We need the top cover of a toy scorpion: a pointed head plate, side wings and a rear hood, see-through, 300,000 a year. Datum: floor, midline, middle hips; y rearward, z up, in mm.

It sits over a chassis with its deck at z 21.4, 36 wide, and a hump up to z 26.7 within x ±10, y −18 to 25. Screws of 1.7 come from below with their heads at z 13.2: one 6 long at (0, −22.95), through a 4 mm well that is open down to z 14.4, and two 14 long at (±7.85, 20.6), where 4 mm seats in the hump are open from above down to the deck.

Pincers turn ±25° on 1.8 posts at (±7, −20.4). The posts end at z 24.8, the pincer eyes at z 23.6, and the blades leave outward and forward. The tail's root pins lie in open-topped cheeks at x ±3.1, y 27.2, tops at z 25.6. The cover must keep them in, yet let the tail rise 8°. Expect falls from a table.

Tinted transparent ABS (MABS) in a polished mould gives the see-through surface without paint; ordinary ABS is opaque. The shell has 1.6 mm walls and opens downward, and its hood is also open to the rear for the tail.

Three bosses, about twice the screw's diameter, take thread-forming screws. The nose boss reaches down to z 14.4, so the 6 mm screw enters it by 4.8 mm, point included. The 14 mm screws enter the rear bosses by 5.8 mm.

Each pincer gets an arch in the side and a 1.95 mm socket that steadies the top of its post. The shell is relieved 8 mm across round the post, so the eye turns freely and the pincer is held down with 0.2 mm above its eye. Two ribs end 0.15 mm above the tail's cheeks. They close the open slots without pinching the pins.

The part in CadQuery (millimetres):

```python
"""Shell."""

import math
import cadquery as cq

SIDES = (1, -1)  # left, right
DRAFT = 1
WALL = 1.6
THIN = 1.2
DECK_Z = 21.4
REAR_Y = 27.4
LONG_SCREW_L = 14
ABS_PILOT_D = 1.35
SCREW_Z = 13.2
BOSS_Z = 14.4
BOSS_D = 3.6
NOSE_SCREW = (0, -22.95)
REAR_SCREWS = [(s * 7.85, 20.6) for s in SIDES]  # through the chassis into the shell
HOLD_GAP = 0.15  # over what a closing half only keeps in place
RIM_Z, LAND = 22.3, 0.7
LIP, WING, SHOULDER, CREST = (7.8, -30.2), (18.6, 2.8), (8.2, 0, 33.3), (0, 11.2, 35.7)
BROW_Y, BROW_STEP = -11, 0.4
FACE_CURVE = [(LIP[1], 23.5), (-21, 27.7), (BROW_Y, 30.6)]
CHIN, CHIN_Z = [(0, -28.2), (5.4, -26.4)], 21.2  # the V-shaped rib under the lip: its rear face
HOOD_TIP, HOOD_CORNER = (0, 33.5, 33.8), (10, 25.1)
HOOD_RIM = [(15, -3), (18, 2.6), (17.2, 8.3), (15, 14.4), HOOD_CORNER]
HOOD_TOP = [(0, 7, 34.2), (6.2, -3, 30.8), (7.6, 20.5, 32.5), HOOD_TIP]
PLAY = 0.15  # at thrust faces, and in the loose joints of pincers and tail
PINCER_POST = (7, -20.4)
PINCER_POST_D = 1.8
PINCER_WAIST_Z = 23.6
PINCER_ROOM_D = 8  # under the shell, for the eye and the tab's whole swing
ROOT_PIVOT = (27.2, 24.2)
ROOT_W = 4.2
ROOT_PIN_D = 2.2
CHEEK_T = 1.7
SHELF_HALF, CHEEK_TOP = ROOT_W / 2 + PLAY + CHEEK_T, ROOT_PIVOT[1] + ROOT_PIN_D / 2 + 0.3


def level(plan, z, inset=0.0):
    """A plan's corners at height z, drawn in towards the middle."""
    return [(x - inset, y - inset * y / REAR_Y, z) for x, y in plan]


def beyond(point, way, offset=0.0):
    """The space past the plane through point that faces way, moved by offset along its normal."""
    way = cq.Vector(way).normalized()
    plane = cq.Plane(origin=cq.Vector(point) + way * offset, normal=way)
    return cq.Workplane(plane).rect(600, 600).extrude(300)


def hull_facets(points):
    """A point and the outward normal of each facet of the points' convex hull."""
    facets = []
    for i, a in enumerate(points):
        for j, b in enumerate(points[i + 1:], i + 1):
            for c in points[j + 1:]:
                way = (b - a).cross(c - a)
                if way.Length < 1e-6:
                    continue
                way = way.normalized()
                heights = [(p - a).dot(way) for p in points]
                if min(heights) > -1e-6:
                    way = way * -1
                elif max(heights) > 1e-6:
                    continue
                if all(way.dot(other) < 1 - 1e-10 for _, other in facets):
                    facets.append((a, way))
    return facets


def faceted(corners, wall=0.0, open_to=()):
    """The convex body on the left corners and their mirror images; with a wall, the room inside it, open where a face looks along open_to."""
    points = [cq.Vector(*p) for p in sorted({(s * x, y, z) for x, y, z in corners for s in SIDES})]
    body = cq.Workplane("XY").box(200, 200, 200)
    for point, way in hull_facets(points):
        is_open = any(way.dot(cq.Vector(o).normalized()) > 0.9999 for o in open_to)
        body = body.cut(beyond(point, way, 0.5 if is_open else -wall))
    return body


def post(at, z0, z1, d):
    """A drafted round post or core pin, d across at z0 and slimmer towards z1."""
    slim = abs(z1 - z0) * math.tan(math.radians(DRAFT * 0.6))
    return cq.Solid.makeCone(d / 2, d / 2 - slim, abs(z1 - z0), cq.Vector(*at, z0), cq.Vector(0, 0, z1 - z0))


def rib(at, z0, z1, size):
    """A drafted rib of that size at z1, thicker towards its root at z0."""
    grow = 2 * abs(z1 - z0) * math.tan(math.radians(DRAFT * 0.6))
    return (
        cq.Workplane("XY", origin=(*at, z0))
        .rect(size[0] + grow, size[1] + grow)
        .workplane(offset=z1 - z0)
        .rect(*size)
        .loft(ruled=True)
    )


HOOD_OPENING = cq.Vector(0, HOOD_TIP[2] - RIM_Z, HOOD_CORNER[1] - HOOD_TIP[1]).normalized()


def shell_body(wall=0.0):
    """The head plate, with its curved face and its brow, overlapping the hood and its wings."""
    open_to = [(0, 0, -1), HOOD_OPENING] if wall else []
    shoulder, wing, lip = cq.Vector(*SHOULDER), cq.Vector(*WING, RIM_Z + LAND), cq.Vector(*LIP, RIM_Z + LAND)
    face = [(y, z - wall * 1.1) for y, z in FACE_CURVE]
    brow = (BROW_Y + 0.2 + wall, FACE_CURVE[-1][1] + BROW_STEP - wall * 0.85)
    head = (
        cq.Workplane("YZ")
        .moveTo(*face[0])
        .threePointArc(face[1], face[2])
        .lineTo(*brow)
        .threePointArc((SHOULDER[1], SHOULDER[2] - wall), (CREST[1] + 1, CREST[2] + 0.2 - wall))
        .lineTo(CREST[1] + 3, RIM_Z - 2)
        .lineTo(LIP[1], RIM_Z - 2)
        .close()
        .extrude(25)
    )
    side_facet = (lip, (wing - lip).cross(shoulder - lip))
    land = (lip, (WING[1] - LIP[1], LIP[0] - WING[0], 1))
    front = ((0, LIP[1] + 0.1, RIM_Z), (0, -1, 0.03))
    for point, way in (side_facet, land, front):
        head = head.cut(beyond(point, way, -wall))
    head = head.cut(beyond((0, 0, RIM_Z - (0.5 if wall else 0)), (0, 0, -1)))
    # the plate's rear edge runs from the crest to the shoulder, and on to the wing's tip
    back = (cq.Vector(*CREST) - shoulder).cross(cq.Vector(0.5, 0.4, -10)) * -1
    flank = (shoulder - wing).cross(cq.Vector(0, 0.5, -10)) * -1
    head = head.cut(beyond(shoulder, back, -wall).intersect(beyond(wing, flank, -wall)))
    head = head.mirror("YZ", union=True)
    hood = level(HOOD_RIM, RIM_Z) + level(HOOD_RIM[:-1], RIM_Z + LAND, 0.03) + HOOD_TOP
    return head.union(faceted(hood, wall, open_to))


root_y, _ = ROOT_PIVOT
room = shell_body(WALL).cut(post(NOSE_SCREW, CREST[2], RIM_Z - 1, BOSS_D + 0.45))
for at in REAR_SCREWS:
    room = room.cut(post(at, CREST[2], RIM_Z - 1, BOSS_D + 0.35))
for s in SIDES:
    room = room.cut(post((s * PINCER_POST[0], PINCER_POST[1]), CREST[2] - 5, PINCER_WAIST_Z + 0.2, PINCER_POST_D + 2.3))
    # keeps the tail's root in its cradle
    room = room.cut(rib((s * (SHELF_HALF - CHEEK_T / 2), root_y - 0.6), CREST[2], CHEEK_TOP + HOLD_GAP, (THIN, 2.6)))

outside = shell_body()
shell = outside.cut(room)

# the chin rib widens upwards by the draft, with sharp corners
(_, point), (x, y) = CHIN
slope = (y - point) / x
sections = []
for height in (0, 3.6):
    grow = height * math.tan(math.radians(DRAFT))
    rise = grow * math.hypot(1, slope)
    end_x, end_y = x + grow, y + grow * slope
    outline = [
        (0, point + rise),
        (-end_x, end_y + rise),
        (-end_x, end_y - 1 - rise),
        (0, point - 1 - rise),
        (end_x, end_y - 1 - rise),
        (end_x, end_y + rise),
    ]
    sections.append(cq.Wire.makePolygon([cq.Vector(u, v, CHIN_Z + height) for u, v in outline], close=True))
chin = cq.Workplane(obj=cq.Solid.makeLoft(sections, True))
shell = shell.union(chin.intersect(outside.union(rib((0, 0), CHIN_Z - 0.5, RIM_Z + 0.1, (20, 80)))))

shell = shell.union(post(NOSE_SCREW, RIM_Z, BOSS_Z, BOSS_D + 0.16))
shell = shell.cut(post(NOSE_SCREW, BOSS_Z, RIM_Z + 2.8, ABS_PILOT_D + 0.06))
for at in REAR_SCREWS:
    shell = shell.union(post(at, RIM_Z, DECK_Z, BOSS_D + 0.07))
    shell = shell.cut(post(at, DECK_Z, SCREW_Z + LONG_SCREW_L + 0.8, ABS_PILOT_D + 0.06))

# an arch for each pincer, and a socket over its post
for s in SIDES:
    x, y = PINCER_POST
    arch = [(s * (x + u), y + v) for u, v in ((1.9, -0.9), (2.2, 2), (7, 7), (7, -7), (1.6, -5.8), (0.7, -2.8))]
    shell = shell.cut(cq.Workplane("XY", origin=(0, 0, RIM_Z - 1)).polyline(arch).close().extrude(10))
    waist = cq.Workplane("XY", origin=(s * x, y, PINCER_WAIST_Z + 0.2))
    shell = shell.cut(waist.circle(PINCER_ROOM_D / 2).extrude(-2))
    socket = cq.Workplane("XY", origin=(s * x, y, PINCER_WAIST_Z + 0.2))
    shell = shell.cut(socket.circle((PINCER_POST_D + PLAY) / 2).extrude(1.2))

result = shell
```
